The top of the robot's base is a shallow basin that catches spilled drinks. In its floor is a service opening, 380 × 236 mm with 20 mm corners, and I need a lid for it. Origin: robot centre, x rearward; the opening's centre is at (14, 0).

A curb 2.5 mm thick surrounds the opening and stands 6 mm above the basin floor. Below lies a metal deck, 21.2 mm under the curb's top, with M4 threads at (±110, ±100). The lid also carries a toggle switch with an M12 keyed barrel at (182, −30), its key toward the rear. A tray hangs about 80 mm above, and is taken off before the lid. It must shed liquid, stand a leaning hand, and survive daily wiping. 3,000 a year.

Liquid must not find a straight way in, so the lid lies on the curb and its edge hangs down outside it, to 0.4 mm above the basin floor. There is 1 mm of room between edge and curb at the top. Spills then have to climb 6 mm to get in.

It is moulded in PC-ABS with 2.5 mm walls, 392 × 248 mm on top, with the upper edge rounded for wiping. Nine cross ribs, 12 mm deep and 30 mm apart, stiffen the span against a hand, and end 9 mm above the deck. Leaning with 200 N on the middle of the 236 mm span makes 200 × 236 / 4 = 11,800 N mm; six ribs with their plate share it with some 455 mm³, which gives 26 MPa, and PC-ABS yields at about 50. With ribs 5.5 mm deep and 60 mm apart, only three would share the load with some 92 mm³, at 128 MPa.

The threads lie 21 mm below, so four moulded cups reach down to the deck. The screws clamp there, and their heads stay below the surface. The price is four pockets that hold a little liquid; the heads cover the holes but do not seal them. A spill on the lid would seep through to the deck and the boards below, so each screw has a rubber-bonded sealing washer under its head, at most 8 mm across to fit the pocket. The switch has a 12.2 mm hole with a moulded key, so it cannot turn when its nut is tightened. The nut does not seal this hole either: a 1 mm rubber ring does, round the barrel, between the switch's case and the lid.

The model, in CadQuery:

```python
"""Service lid. It lies on the curb and carries the release switch; battery, power and motion boards, fuse, switches, depth camera and floor sensors are changed through it. Heights count from the ground, 208 mm under the basin's floor"""

import math
import cadquery as cq

CORNERS = ((-1, -1), (-1, 1), (1, -1), (1, 1))
WALL = 2.5
SEAM = 0.4
DRAFT = math.tan(math.radians(1))
BASIN_Z = 208
SERVICE, CURB_H = (380, 236, 20, (14, 0)), 6  # the lidded opening in the basin's floor, and the curb that keeps spills out of it
LID_Z, LID_SCREWS = BASIN_Z + CURB_H, [(110 * i, 100 * j) for i, j in CORNERS]
RIB_T = 1.2
RIB_PITCH = 30
THICK_T = 4.76
DECK_Z = 188
DECK_TOP = DECK_Z + THICK_T
RELEASE_AT = (182, -30)
RELEASE_D = 12
CLEAR = {3: 3.4, 4: 4.5, 5: 5.5, 6: 6.6, 8: 8.4}


def oblong(width, height, radius=0):
    """A rounded rectangle."""
    sketch = cq.Sketch().rect(width, height)
    return sketch.vertices().fillet(radius) if radius else sketch


def flared(size, start, end, slope=DRAFT):
    """A rounded rectangle (width, height, radius, centre) that widens from start to end."""
    width, height, radius, at = size
    grow = slope * abs(end - start)
    near = oblong(width, height, radius)
    far = oblong(width + 2 * grow, height + 2 * grow, radius + grow if radius else 0)
    return (
        cq.Workplane("XY", origin=(*at, start))
        .placeSketch(near, far.moved(cq.Location((0, 0, end - start))))
        .loft(ruled=True)
    )


def service_outline(grow):
    """The service opening, as (length, width, radius, centre), grown all round."""
    return SERVICE[0] + 2 * grow, SERVICE[1] + 2 * grow, SERVICE[2] + grow, SERVICE[3]


def bores(points, d):
    """Upright holes at (x, y)."""
    return cq.Workplane("XY", origin=(0, 0, DECK_Z)).pushPoints(points).circle(d / 2).extrude(40)


def wells(points, floor, top, depth=0):
    """Counterbores for M4 screws in a shell, or the cups round them."""
    start = floor + WALL - depth
    cone = cq.Solid.makeCone(4.3 + 0.9 * depth, 4.7 + 0.9 * depth, top - start)
    return (
        cq.Workplane("XY", origin=(0, 0, start))
        .pushPoints(points)
        .eachpoint(lambda loc: cone.moved(loc), useLocalCoordinates=True)
    )


lid = flared(service_outline(2 * WALL + 1), LID_Z + WALL, BASIN_Z + SEAM)
lid = lid.faces(">Z").edges().fillet(WALL)
lid = lid.cut(flared(service_outline(WALL + 1), LID_Z, BASIN_Z))

for k in range(-3, 6):  # they bear a leaning hand
    lid = lid.union(flared((RIB_T, SERVICE[1] - 6, 0, (RIB_PITCH * k, 0)), LID_Z - 12, LID_Z + 0.5))

# sealed by washers under the screws' heads, and a rubber ring under the switch
lid = (
    lid.union(wells(LID_SCREWS, DECK_TOP, LID_Z + 1, WALL))
    .cut(wells(LID_SCREWS, DECK_TOP, LID_Z + WALL + 1))
    .cut(bores(LID_SCREWS, CLEAR[4]))
    .cut(bores([RELEASE_AT], RELEASE_D + 0.2))
)

# keys the release switch
key = (
    cq.Workplane("XY", origin=(*RELEASE_AT, LID_Z))
    .moveTo(RELEASE_D / 2 - 0.7, 0)
    .box(RELEASE_D / 2 + 0.7, 1.6, WALL, centered=(False, True, False))
)
lid = lid.union(key)

result = lid
```
